When the wearer bends the wrist, the hand presses on a fabric strap under a prosthetic palm and so closes the fingers. The strap is in two halves, 38 mm wide and 1.2 mm thick, each with a sewn loop at its outer end. We need the piece inside that loop, which fixes it under the palm's rim.

In the palm's plan, with x from the wrist axis toward the elbow and y from the middle, the strap lies from x = −52 to −14 mm. The rim's wall is about 4.6 mm thick and slightly curved. Its middle is at y = 29.7 for x = −44, and at 28.8 for x = −22. At those two points screws of 2.2 mm, with 4.2 mm heads, come up from below into the rim; the other side is its mirror image.

A half can pull with 100 N, across the hand. The fabric mustn't be cut by what it bends round. Twenty pieces a year.

The loop carries the pull round this bar, so the screw holes in the fabric stay unloaded. The bar passes the 100 N to two screws.

I make it a flat PLA strip, 38 mm long, 5.5 mm wide and 2 mm thick, printed solid and lying, so that the layers run along it. It follows the curve of the rim's middle, and so clamps the strap along the whole wall. Being the same above and below, it can be turned over for the other side, and one shape serves both.

The two holes are 2.4 mm, an easy fit on the screws. Each bears 50 N / (2.2 x 2) = 11 MPa. Beside a hole, 3.1 mm of the width remains. The long edges are chamfered 0.4 mm, because the strap bends round them under load.

CAD program (CadQuery, mm):

```python
"""Drive strap bar."""

import cadquery as cq

FIT = 0.2  # by which the holes are wider than the screws, half of it a side
BED = -8
PALM_ROWS = [(-68, 26.2, 6.4, 4, -4), (-64, 27.7, 10.6, 3.3, -4), (-58, 29.5, 15.3, 2.9, -4), (-50, 31.2, 19.3, 2.6, -4), (-40, 32.2, 21.8, 2.45, -3), (-30, 31.9, 22, 2.4, -2), (-19, 30.8, 20.4, 2.45, 1),
             (-9, 30.3, 19.8, 2.5, 3), (0, 30.3, 19.8, 2.5, 4), (10, 30.3, 19.8, 2.5, 4)]
PALM_ROOM = [(-59, 24.5, 9.5, 2.9, -4), (-50, 26.8, 14.8, 2.6, -4), (-40, 27.6, 17.6, 2.45, -3), (-30, 27.4, 17.8, 2.4, -2), (-19, 26.2, 16.2, 2.5, 1), (-9, 25.5, 15.7, 2.7, 4), (0, 25.5, 15.7, 2.7, 5),
             (12, 25.5, 15.7, 2.7, 5)]
STRAP_SCREW_X = {"servo": (-21.5, -17), "manual": (-44, -22)}  # from below into the rim, along the wall
STRAP_SCREW_D = 2.2
STRAP_BAR_IN, STRAP_BAR_OUT = {"servo": 2.2, "manual": 3.2}, 2.3  # to each side of the rim's middle
STRAP_BAR_T, STRAP_BAR_EDGE = 2, 0.4
DRIVE_STRAP_FROM = -52
DRIVE_STRAP_W = 38


def station(rows, x):
    """A shell's row at x, on a smooth curve through the given rows that never overshoots them."""
    k = max(i for i in range(len(rows) - 1) if i == 0 or rows[i][0] <= x)
    step = rows[k + 1][0] - rows[k][0]
    t = (x - rows[k][0]) / step

    def slope(i, c):
        p, q = ((rows[j + 1][c] - rows[j][c]) / (rows[j + 1][0] - rows[j][0]) for j in (max(i - 1, 0), min(i, len(rows) - 2)))
        return step * 2 * p * q / (p + q) if p * q > 0 else 0

    return [(1 + 2 * t) * (1 - t) ** 2 * rows[k][c] + t * (1 - t) ** 2 * slope(k, c) + t * t * (3 - 2 * t) * rows[k + 1][c] + t * t * (t - 1) * slope(k + 1, c) for c in (1, 2, 3, 4)]


def flank(rows, x, z):
    """Half width of a shell at x, z."""
    half, top, n, spring = station(rows, x)
    return half * (1 - (max(z - spring, 0) / (top - spring)) ** n) ** (1 / n)


def rim_middle(x):
    """Half way across the underside of the palm's wall."""
    return (flank(PALM_ROWS, x, BED) + flank(PALM_ROOM, x, BED)) / 2


name = "manual"
start = DRIVE_STRAP_FROM
length = DRIVE_STRAP_W

xs = [start + length * k / 4 for k in range(5)]
inside, outside = ([(x, rim_middle(x) + aside) for x in xs] for aside in (-STRAP_BAR_IN[name], STRAP_BAR_OUT))
bar = (
    cq.Workplane("XY")
    .moveTo(*inside[0])
    .spline(inside[1:], includeCurrent=True)
    .lineTo(*outside[-1])
    .spline(outside[-2::-1], includeCurrent=True)
    .close()
    .extrude(STRAP_BAR_T / 2, both=True)
)
bar = bar.faces("|Z").edges("not %LINE").chamfer(STRAP_BAR_EDGE)  # the strap bends over these edges
bar = (
    bar.faces(">Z")
    .workplane(origin=(0, 0, 0))
    .pushPoints([(x, rim_middle(x)) for x in STRAP_SCREW_X[name]])
    .hole(STRAP_SCREW_D + FIT)
)

result = bar
```
